Where a quadcopter's leg meets its landing skid, this part joins the two tubes. The skid is a 10 mm aluminium tube with 1 mm wall, running fore and aft through the joint with its axis 7.5 mm above the ground; the leg is an 8 mm steel tube with 0.8 mm wall that comes down square to it, leaning 6° from vertical, and ends 6.5 mm from the skid's axis. A hard landing pushes 120 N along the leg, and drifting at touchdown adds up to 60 N along the skid. It meets wet ground and grit, both tubes must come off for repair, and 400 are made a year.

Two crossing bores, a web and bolt seats in one light piece suit powder-printed PA12. It is tough, doesn't rust and needs no tool.

The lower barrel is 15 mm across and 28 mm long, with a 10.2 mm bore. It stands on the ground itself and holds the skid 2.5 mm clear, so the cheap piece wears and the tube doesn't.

The leg goes 29.5 mm deep into a 12.5 mm collar with an 8.2 mm bore and lands on a solid seat, so the 120 N presses on plastic and doesn't shear the bolts.

Drift tries to tip the leg along the skid. A 6 mm thick gusset in that plane spreads from the collar, 23 mm up, to nearly the barrel's full length.

M2 cross bolts, two through the leg and one through the skid, keep both from turning or pulling out. Flat seats 13 mm apart take their heads and nuts, and undoing them frees both tubes.

The model, in CadQuery:

```python
"""Tee. The origin lies on the skid's axis, which runs along y; z points up the leg."""

import cadquery as cq

CLEAR = {2: 2.4, 2.2: 2.6, 2.5: 2.9, 3: 3.4, 4: 4.5}  # clearance holes, ISO 273
LEAD_IN = 0.5
LEG_D = 8
SKID_D = 10
SKID_Z = 7.5
TEE_L, TEE_D, TEE_H, TEE_SEAT, TEE_BOLTS, TEE_PLAY = 28, 12.5, 36, 6.5, (17, 29), 0.2
TEE_W = 13
TEE_GUSSET = (6, 23)  # thickness and height; it takes a landing with drift

leg = cq.Workplane("XY").circle(TEE_D / 2).extrude(TEE_H)
gusset = (
    cq.Workplane("YZ")
    .polyline([
        (1 - TEE_L / 2, 0),
        (TEE_L / 2 - 1, 0),
        (TEE_L / 2 - 1, SKID_Z),
        (TEE_D / 2 - 1, TEE_GUSSET[1]),
        (1 - TEE_D / 2, TEE_GUSSET[1]),
        (1 - TEE_L / 2, SKID_Z),
    ])
    .close()
    .extrude(TEE_GUSSET[0] / 2, both=True)
)
bosses = (
    cq.Workplane("YZ")
    .pushPoints([(0, z) for z in TEE_BOLTS])
    .circle(3)
    .extrude(TEE_W / 2, both=True)
)
spot_face = cq.Workplane("YZ").workplane(offset=TEE_W / 2).circle(3).extrude(3)
skid_bore = cq.Workplane("XZ").circle((SKID_D + TEE_PLAY) / 2).extrude(TEE_L / 2, both=True)
leg_bore = (
    cq.Workplane("XY")
    .workplane(offset=TEE_SEAT)
    .circle((LEG_D + TEE_PLAY) / 2)
    .extrude(TEE_H)
)
bolt_holes = (
    cq.Workplane("YZ")
    .pushPoints([(0, z) for z in (0, *TEE_BOLTS)])
    .circle(CLEAR[2] / 2)
    .extrude(TEE_W, both=True)
)

tee = (
    cq.Workplane("XZ")
    .circle(SKID_Z)
    .extrude(TEE_L / 2, both=True)
    .edges("%CIRCLE")
    .chamfer(1)
    .union(leg)
    .union(gusset)
    .union(bosses)
    .cut(spot_face)
    .cut(spot_face.mirror("YZ"))
    .cut(skid_bore)
    .cut(leg_bore)
    .faces(">Z")
    .edges()
    .chamfer(LEAD_IN)
    .cut(bolt_holes)
)

result = tee
```
